- Straight piece of a closed overhead track for patient hoists; 120 a year. The same section is also bent to 600 mm radius for its neighbours.
- Its neighbours end 295 mm either side of its middle, and each joint has a 0.5 mm gap. The ends must stay in line for the wheels.
- Heights count from the running surface, widths from the centre plane.
- Wheels 34 mm in diameter, from 12 to 21.7 mm out on each side. Their axles end at 25.5 mm.
- Flat-lying guide wheels 34 mm across touch at height 40; their screws reach 48.
- Rollers 16 mm across guide the trolley below the surface, from -0.5 to -5.5.
- An M12 hanger over each joint screws into a plate nut 50 wide, 80 long and 10 thick, slid in from the rail's end.
- A joint cover with 70.6 mm between its cheeks goes over the top.
- In use, 266 N a wheel; up to 4.25 kN on a hanger. When a hoist's overspeed catch stops the rated load, 200 kg, on 1 m of belt, the belt pulls with 8.6 kN, and harder on less belt; a hanger right above takes nearly all of it.

Everything here is constant along the length, so an extrusion gives it in one step: 6063-T6, sawn to 589 mm and powder coated. The outside is 70 x 87 mm, which fits the joint cover with 0.3 mm a side.

The lips are 9 mm thick because each holds a 5 mm port for a joint pin right under the wheel's track, with 2 mm of metal above and below. Two more ports sit in the upper corners, so four pins line up each joint.

A 21 mm slot passes the 16 mm rollers. The guide ribs are 38 mm apart, which gives the 34 mm wheels some play in the bends, and they begin 1 mm above the load wheels.

The hanger nut bears under two 4.5 mm flanges beside a 30 mm groove. At 4.25 kN each side sees about 2,125 N x 12 mm / 270 mm³ = 94 MPa. This counts the nut's full 80 mm, half of it in each rail; the pins make the two rails share the pull.

A fall caught on 1 m of belt is harder: 4,300 N x 12 mm / 270 mm³ = 191 MPa, where 6063-T6 may start to yield at 170. The flanges can then take a slight set, though they give way only at about 2 x 170 MPa x 405 mm³ / 12 mm = 11.5 kN (405 mm³ is their plastic modulus).

Less belt stretches less and pulls harder. With the bar near the top, on 0.25 m of belt, the pull is about 2 kN for the load itself + 6.6 kN x √(1 / 0.25) = 15.2 kN, and the flanges as drawn would give way. They must be 6 mm thick, on every rail of the loop: 2 x 170 MPa x 720 mm³ / 12 mm = 20.4 kN, more than the 20 kN the belt itself holds. The extra 1.5 mm goes on top, so that the nut still fits; the rail becomes 88.5 mm high and the hangers 1.5 mm shorter.

After every catch, the rail at the hoist must be examined, and replaced if a flange or lip has bent.

The model, in CadQuery:

```python
"""Short rail, along x about its middle.

The named heights count from the underside, 9 mm below the running surface. In the solid, z = 0 is at half height, and the running surface at z = -34.5.
"""

import cadquery as cq

RAIL_X = 990
RAIL_R = 600
BEND_TAIL, RAIL_GAP = 95, 0.5
BEND_X = RAIL_X - RAIL_R
JOINT_X = BEND_X - BEND_TAIL
SHORT_RAIL = 2 * (JOINT_X - RAIL_GAP)
RAIL_W, RAIL_H, RAIL_SOLE, RAIL_KNEE, RAIL_SLOT = 70, 87, 55, 34, 21
RAIL_WALL, RAIL_LIP, RAIL_ROOF, RAIL_GUIDE, RAIL_RIB = 3, 9, 61, 38, 44
RAIL_GROOVE, RAIL_FLANGE, PORT_X, PORT_Z, LIP_PORT_X, PORT = 30, 4.5, 28.5, 67, 17, 5
PORTS = [(s * x, z) for s in (-1, 1) for x, z in ((PORT_X, PORT_Z), (LIP_PORT_X, RAIL_LIP / 2))]


def outline(*corners):
    """A face through corners (x, y, radius)."""
    points = [corner[:2] for corner in corners]
    sketch = cq.Sketch().polygon([*points, points[0]])
    for x, y, radius in corners:
        sketch.reset().vertices(cq.selectors.NearestToPointSelector((x, y, 0))).fillet(radius)
    return sketch.reset()


def both_sides(*corners):
    return [*corners, *[(-c[0], *c[1:]) for c in reversed(corners) if c[0]]]


def rail_section():
    """The extrusion about its middle: running lips, two guide ribs, a hanger groove on top and four pin ports, two of them under the wheels' tracks."""
    out, wall, sole, slot, groove, rib = RAIL_W / 2, RAIL_WALL, RAIL_SOLE / 2, RAIL_SLOT / 2, RAIL_GROOVE / 2, RAIL_GUIDE / 2
    inner, floor, flange, boss = out - wall, RAIL_ROOF + wall, RAIL_H - RAIL_FLANGE, PORT / 2 + 2
    half = [(rib, RAIL_ROOF, 1), (rib, RAIL_RIB, 1), (rib + wall, RAIL_RIB, 1), (rib + wall, RAIL_ROOF, 1), (inner, RAIL_ROOF, 1), (inner, RAIL_KNEE, 20),
            (sole - 2, RAIL_LIP, 2), (slot, RAIL_LIP, 0.5), (slot, 0, 1), (sole, 0, 4), (out, RAIL_KNEE, 20), (out, RAIL_H, 3.5),
            (groove, RAIL_H, 1), (groove, flange, 1), (inner, flange, 1), (inner, PORT_Z + boss, 1), (PORT_X - boss, PORT_Z + boss, 3), (PORT_X - boss, floor, 1)]
    return outline(*both_sides(*half)).push(PORTS).circle(PORT / 2, mode="s").reset()


length = SHORT_RAIL

result = (
    cq.Workplane("YZ", origin=(-length / 2, 0, -RAIL_H / 2))
    .placeSketch(rail_section())
    .extrude(length)
)
```
